On the receive side of a fibre transceiver, a photodiode can must be held behind a fibre, centred on its light, with the can's case insulated from the metal around it. From the flat rear face of the fibre's steel holder, 4.2 mm in diameter, the can's header begins 3.9 mm back and is 5.4 mm across; its cap is 4.7 mm in diameter and reaches to 1.5 mm from the face, and its lens to 0.85 mm. Light needs a 2.0 mm opening, and the housing leaves 5.7 mm in diameter. The position is found with light on, then fixed for life at 0 to 70 °C. There is one in each module, so 200,000 a year.

Centring needs a flat face that can slide on the fibre's holder, and insulation needs a gap round the can. A plain cup gives both.

It is stainless steel 304, drilled and parted from bar and then turned round to face its welding land. After alignment it is laser welded to the holder, where its 5.5 mm outside overhangs the 4.2 mm face and leaves an open corner for the weld.

The floor is 0.6 mm thick, with a 2.0 mm aperture, and stays 0.25 mm clear of the lens. The 4.8 mm bore leaves 0.05 mm round the cap for insulating epoxy, which both holds and isolates it. The can must be centred in that gap while the epoxy cures, or the metals touch.

The cup is 3.5 mm long. It takes 2.0 mm of the cap but stops 0.4 mm short of the header, which therefore stays free of the metal.

CAD program (FreeCAD, mm):

```python
"""Receiver barrel."""

import FreeCAD as App
import Part
from FreeCAD import Vector

RING_WALL = 0.6
APERTURE_D = 2.0
SOCKET_D = 5.5
SOCKET_BORE = 4.8
SOCKET_L = 3.5

barrel = Part.makeCylinder(SOCKET_D / 2, SOCKET_L)
socket = Part.makeCylinder(SOCKET_BORE / 2, SOCKET_L, Vector(0, 0, RING_WALL))
aperture = Part.makeCylinder(APERTURE_D / 2, SOCKET_L)

result = barrel.cut(socket).cut(aperture)
Part.show(result)
```
